Beneath a rubber button mat in a fidget pad, something firm must take the thumb's 50 N, so that the two snap domes stuck on it click crisply. It lies on a 1.5 mm ABS plate, in a space 27 mm across and up to 1 mm high. From its centre, a 2 mm screw passes through the middle and clamps it under a boss, four 1.6 mm pins pass at 10.3 mm radius, and four buttons press midway between the pins at 7.7 mm radius. The domes are 7 mm across on 8 mm film and must breathe through 1.8 mm holes in the ABS at 9.7 mm radius, in line with the buttons. The pad sells 200,000 a year.

A dome clicks cleanly only on a base that does not give, and the ABS below is soft. I choose galvanised steel strip, 0.76 mm thick. Stiffness in bending goes with E × t³: 200 × 0.76³ = 88 against 2.3 × 1.5³ = 7.8 for the ABS, so the steel is about eleven times stiffer in half the height.

At this volume a compound die pierces and blanks the 26 mm disc in one stroke, and tumbling takes off the burr. The holes are 2.3 mm for the screw, 1.8 mm for the pins and 1.2 mm for the air. All are wider than the sheet is thick, and so are the webs between them, which keeps the punches sturdy.

Only two domes need air, but all four vents are pierced. The disc then looks the same after every quarter turn and on both faces, so it cannot be laid wrongly in the jig that places the domes.

CAD program (CadQuery, mm):

```python
"""Backing plate."""

import cadquery as cq

CARRIER_W = 26
CLEAR_D = 2.3
VENT_D = 1.2
VENT_OFFSET = 2
KEYS_R = 7.7
PLATE_T = 0.76
LOCATOR_R = 10.3
LOCATOR_HOLE = 1.8

result = (
    cq.Workplane("XY")
    .circle(CARRIER_W / 2)
    .circle(CLEAR_D / 2)
    .polarArray(LOCATOR_R, 45, 360, 4)
    .circle(LOCATOR_HOLE / 2)
    .polarArray(KEYS_R + VENT_OFFSET, 0, 360, 4)  # air vents under the domes
    .circle(VENT_D / 2)
    .extrude(PLATE_T)
)
```
